A gear is drawn on to a tapered motor shaft by one M8 countersunk screw with a head of 17.9 mm, and this piece carries the screw's steady 15 kN into the gear. It bears on a ring-shaped seat, 25.8 mm inside and 36 mm outside and cut once by an 8 mm keyway, at the bottom of a 36 mm bore; the shaft's end stays 1 mm behind that seat, and a closing cap begins 9 mm in front of it, which neither screw nor piece may touch. The place is closed off from the gearbox's grease and turns at up to 2500 rpm, and 2,000 are needed a year.

This is a short, thick plate in bending: the load enters at the screw's head and leaves near the rim. I estimate about 320 MPa at the hole. Mild steel would yield at 235, so I use hardened and tempered 42CrMo4 bar, turned, parted and blackened.

It is 8 mm thick, which uses the height and leaves 1 mm to the cap. The countersink is 4.5 mm deep, so the head ends flush and 3.5 mm of hole remains beneath it. The hole is 9 mm, normal clearance for M8.

The outside is 35.5 mm, so it drops freely into the 36 mm bore and still covers most of the seat. Less the keyway, the pressure there is 15,000 / 375 mm² = 40 MPa, harmless to the gear. Chamfers of 0.5 mm keep its rim out of the bore's corner.

The model, in CadQuery:

```python
"""Pinion washer. The screw's 15 kN bend it with 320 MPa.

The countersunk front is at z = 0; the face at z = 8 bears on the gear's seat.
"""

import cadquery as cq

LEAD_IN = 0.5
CLEARANCE = {3: 3.4, 4: 4.5, 5: 5.5, 6: 6.6, 8: 9}
WASHER_D = 35.5
WASHER_THICK = 8
NOSE_THREAD = 8

COUNTERSINK_D = 2.24 * NOSE_THREAD  # ISO 10642

result = (
    cq.Workplane("XY")
    .circle(WASHER_D / 2)
    .extrude(WASHER_THICK)
    .edges("%CIRCLE")
    .chamfer(LEAD_IN)
    .faces("<Z")
    .workplane()
    .cskHole(CLEARANCE[NOSE_THREAD], COUNTERSINK_D, 90)
    .faces(">Z")
    .edges(cq.selectors.RadiusNthSelector(0))
    .chamfer(LEAD_IN)
)
```
